- Carries a six-axis robot arm on a steel plate, through a 145 mm hole in a 12 mm counter. Sealant fills the gap round the foot, level with the counter's top. Datum: the plate's top face and the arm's vertical axis; front is −y.
- Plate: four M8 threads on a 120 mm circle at 45°, 135°, 225° and 315°; two 6 mm dowels on a 124 mm circle at 0° and 180°.
- Above: the first joint's spigot, 83.96 mm in diameter and 9 long; its shoulder rests 80 mm up. It has a 5 mm pin at 180° and twelve conical seats for M5 cone-point screws, 4 mm below the shoulder. They are 30° apart from 15°, the first and last 3° nearer 0°. A rubber band, 8.5 mm wide and 1.5 mm thick, covers the screws and the pin just below the shoulder.
- Underneath: a cable-socket strap, 110 × 32 × 3 mm, with M3 screws at x = ±50, its upper face at 8 mm.
- Front: a small cover with two M3 screws at x = ±13, 22 mm up, on a flat 67.5 mm out.
- Load: 107 N m, tilting or twisting. Splashes. 600 a year.

With 600 a year and a hollow cone to make, a gravity die pays. I use A356, then machine and paint it. The hollow narrows all the way up, so its core is steel and draws out downward.

The cone runs from 139 mm at the plate to the joint's 98 mm, with a wall of 6 to 7 mm, but about 5 mm behind the scallops and 4.6 mm at the bottom of the front flat. Four scallops let the M8 screws go in from above, onto seats 8 mm thick. Tilting loads a screw with about 107 / (2 × 0.085) = 630 N, little for an M8.

Two inner ribs take the dowel holes and the strap's screws. A slot 8 mm deep across the ribs lets the strap lie inside the foot.

The mouth is bored to 84 mm, 10 mm deep. Its M5 threads sit 4.5 mm below the face, 0.5 mm lower than the seats, so tightening wedges the joint down. A slot 5.02 mm wide takes the pin.

CAD program (FreeCAD, mm):

```python
"""Foot. Of the joint above it, only d, centre and screws count here; the sizes of its gear, motor, brake and cap shape nothing in the foot."""

import FreeCAD as App
import Part
from FreeCAD import Vector
from math import cos, radians, sin, tan

SHOULDER_HEIGHT = 140  # mounting face to J2
FOOT_D, FOOT_CIRCLE, FOOT_SEAT, FOOT_WALL = 138, 120, 8, 6  # bolt circle, seat and wall
FOOT_BOLTS, FOOT_DOWELS = (45, 135, 225, 315), 124
SCALLOP_R, SCALLOP_AT, FOOT_SPOT = 12, 64, 15
OUTLET_W = 36
OUTLET_H = 28
OUTLET_AT = 67.5
OUTLET_SCREWS = [(-13, 22), (13, 22)]
STRAP_Z = 8
STRAP_SCREWS = 50
STRAP_L = 110
STRAP_W = 32
STRAP_ROOM = 1  # round the strap's ends, where the two ribs are cut back for it
SEAM_GAP = 2
BAND_W = 8.5
BAND_T = 0.7
MOUTH_DEPTH = 10
MOUTH_WALL = 7
COUPLING_SCREW = 5
COUPLING_AT = 4.5
DRIVE_SLOT = (5.02, 7)
LEAD = 0.5  # lead-in chamfers
STOCK = 1.5  # machining stock on castings
CLEAR = {2: 2.2, 3: 3.4, 4: 4.5, 6: 6.6, 8: 9}
PITCH = {2: 0.4, 3: 0.5, 4: 0.7, 5: 0.8, 6: 1, 8: 1.25}


def evenly(count, first=0.0):
    return [first + 360 * k / count for k in range(count)]


class Size:
    """One size of joint. z runs along its axis from the housing's front to the cap, +x along the side branch."""

    def __init__(self, d, centre, screws):
        self.d = d  # housing
        self.centre = centre  # z of the branch's axis
        self.screws = screws  # of a coupling

    r = property(lambda j: j.d / 2)
    mouth_r = property(lambda j: j.r - MOUTH_WALL)
    seat_r = property(lambda j: j.r - BAND_T)  # under the band

    @property
    def coupling(self):
        """Angles of the radial screws; one pair stands closer, so that a coupling fits one way only."""
        even = evenly(self.screws, 180 / self.screws)
        return [even[0] - 3, *even[1:-1], even[-1] + 3]


LARGE = Size(d=98, centre=58, screws=12)
FOOT_H = SHOULDER_HEIGHT - LARGE.centre - SEAM_GAP
DOWEL_SLIP = 6.05


def polar(r, angle, z=0.0):
    return Vector(r * cos(radians(angle)), r * sin(radians(angle)), z)


def turned(points):
    """Revolves a half section of (r, z) about z."""
    section = [Vector(r, 0, z) for r, z in points]
    face = Part.Face(Part.makePolygon(section + section[:1]))
    return face.revolve(Vector(0, 0, 0), Vector(0, 0, 1), 360)


def rectangle(length, width, y, z):
    """A wire centred on x = 0."""
    a, b = length / 2, width / 2
    corners = [Vector(-a, y - b, z), Vector(a, y - b, z), Vector(a, y + b, z), Vector(-a, y + b, z)]
    return Part.makePolygon(corners + corners[:1])


def slot(length, width, x=0.0, z=0.0):
    """A wire with round ends, along x; length is overall."""
    r = width / 2
    a = length / 2 - r
    return Part.Wire([
        Part.LineSegment(Vector(x - a, -r, z), Vector(x + a, -r, z)).toShape(),
        Part.Arc(Vector(x + a, -r, z), Vector(x + a + r, 0, z), Vector(x + a, r, z)).toShape(),
        Part.LineSegment(Vector(x + a, r, z), Vector(x - a, r, z)).toShape(),
        Part.Arc(Vector(x - a, r, z), Vector(x - a - r, 0, z), Vector(x - a, -r, z)).toShape(),
    ])


def scallops(r1, r2, height, z):
    """Upright cones, one at each foot bolt."""
    cone = Part.makeCone(r1, r2, height, Vector(SCALLOP_AT, 0, z))
    return [cone.rotated(Vector(0, 0, 0), Vector(0, 0, 1), a) for a in FOOT_BOLTS]


def on_circle(d, angles, z, way=1):
    """Places on a bolt circle; each looks out of the work along way * z."""
    return [(polar(d / 2, a, z), Vector(0, 0, way)) for a in angles]


def round_about(r, angles, z):
    """Places on a cylinder, looking outward."""
    return [(polar(r, a, z), polar(1, a)) for a in angles]


def drills(places, d, depth, above=0.0):
    return [Part.makeCylinder(d / 2, depth + above, p + out * above, out * -1) for p, out in places]


def holes(shape, places, d, depth, above=0.0):
    for drill in drills(places, d, depth, above):
        shape = shape.cut(drill)
    return shape


def tapped(shape, places, d, depth):
    """Blind threads, drilled two pitches deeper."""
    shape = holes(shape, places, d, depth)
    return holes(shape, places, d - PITCH[d], depth + 2 * PITCH[d])


def coupling_places(j):
    """The threads of the radial screws, for a mouth whose face is z = 0 and that opens toward +z."""
    return round_about(j.seat_r, j.coupling, -COUPLING_AT)


def mouth_cut(j):
    """What is machined away at a mouth: face, band seat, bore, lead-in, radial threads and the drive pin's slot."""
    cut = turned([(0, -MOUTH_DEPTH), (j.mouth_r, -MOUTH_DEPTH), (j.mouth_r, -LEAD), (j.mouth_r + LEAD, 0), (j.seat_r, 0),
                  (j.seat_r, -BAND_W), (j.r + 3, -BAND_W), (j.r + 3, 5), (0, 5)])
    threads = drills(coupling_places(j), COUPLING_SCREW, MOUTH_WALL - 0.3, above=0.3)
    width, depth = DRIVE_SLOT
    drive = Part.makeBox(MOUTH_WALL + 4, width, depth, Vector(-j.r - 2, -width / 2, -depth))
    return cut.multiFuse(threads + [drive]).removeSplitter()


def foot_body():
    """The outside of the foot as cast: a cone with four scallops and the pad for the front cover."""
    body = turned([(0, -STOCK), (FOOT_D / 2 + 0.6, -STOCK), (FOOT_D / 2, 11), (LARGE.r + 0.3, FOOT_H - BAND_W - 3),
                   (LARGE.r - 0.1, FOOT_H + STOCK), (0, FOOT_H + STOCK)])
    height = OUTLET_H + STOCK + 1
    draft = height * tan(radians(2))
    pad = Part.makeLoft([rectangle(OUTLET_W + 3, 23, 9 - OUTLET_AT, -STOCK),
                         rectangle(OUTLET_W + 3 - 2 * draft, 23 - 2 * draft, 9 - OUTLET_AT, height - STOCK)], True, True)
    body = body.fuse(pad).removeSplitter()
    for cone in scallops(SCALLOP_R, SCALLOP_R + 2, FOOT_H - FOOT_SEAT - 10, FOOT_SEAT + 1):
        body = body.cut(cone)
    return body


def foot_room():
    """The hollow of the foot as cast, with bosses behind the scallops and ribs for dowels and socket strap."""
    room = turned([(0, -STOCK), (FOOT_D / 2 - FOOT_WALL, -STOCK), (FOOT_D / 2 - FOOT_WALL - 0.6, 10), (LARGE.r - FOOT_WALL, FOOT_H - 14),
                   (LARGE.mouth_r - STOCK, FOOT_H - MOUTH_DEPTH - 1), (LARGE.mouth_r - STOCK - 0.5, FOOT_H + STOCK), (0, FOOT_H + STOCK)])
    for cone in scallops(SCALLOP_R + 4.5, SCALLOP_R + 7.5, FOOT_H, -STOCK - 1):
        room = room.cut(cone)
    top = FOOT_H - 14
    height = FOOT_H + STOCK - 13
    draft = height * tan(radians(1.2))
    for x in (STRAP_SCREWS + 12, -STRAP_SCREWS - 12):
        rib = Part.makeLoft([slot(36 - 2 * draft, 14 - 2 * draft, x, top - height), slot(36, 14, x, top)], True, True)
        room = room.cut(rib)
    return room


def outlet_places(out=0.0):
    return [(Vector(x, -OUTLET_AT - out, z), Vector(0, -1, 0)) for x, z in OUTLET_SCREWS]


foot = foot_body().cut(foot_room())
foot = foot.common(Part.makeBox(2 * FOOT_D, 2 * FOOT_D, FOOT_H + 2 * STOCK, Vector(-FOOT_D, -OUTLET_AT, 0)))
foot = foot.cut(mouth_cut(LARGE).translated(Vector(0, 0, FOOT_H)))
foot = holes(foot, on_circle(FOOT_CIRCLE, FOOT_BOLTS, FOOT_SEAT), FOOT_SPOT, 0, above=2)
foot = holes(foot, on_circle(FOOT_CIRCLE, FOOT_BOLTS, FOOT_SEAT), CLEAR[8], FOOT_SEAT)
foot = holes(foot, on_circle(FOOT_DOWELS, (0, 180), 0, -1), DOWEL_SLIP, 9)
strap = Part.Face(slot(STRAP_L + 2 * STRAP_ROOM, STRAP_W + 2 * STRAP_ROOM))
foot = foot.cut(strap.extrude(Vector(0, 0, STRAP_Z)))
foot = tapped(foot, on_circle(2 * STRAP_SCREWS, (0, 180), STRAP_Z, -1), 3, 8.5)
foot = tapped(foot, outlet_places(), 3, 5.5)

result = foot.removeSplitter()
Part.show(result)
```
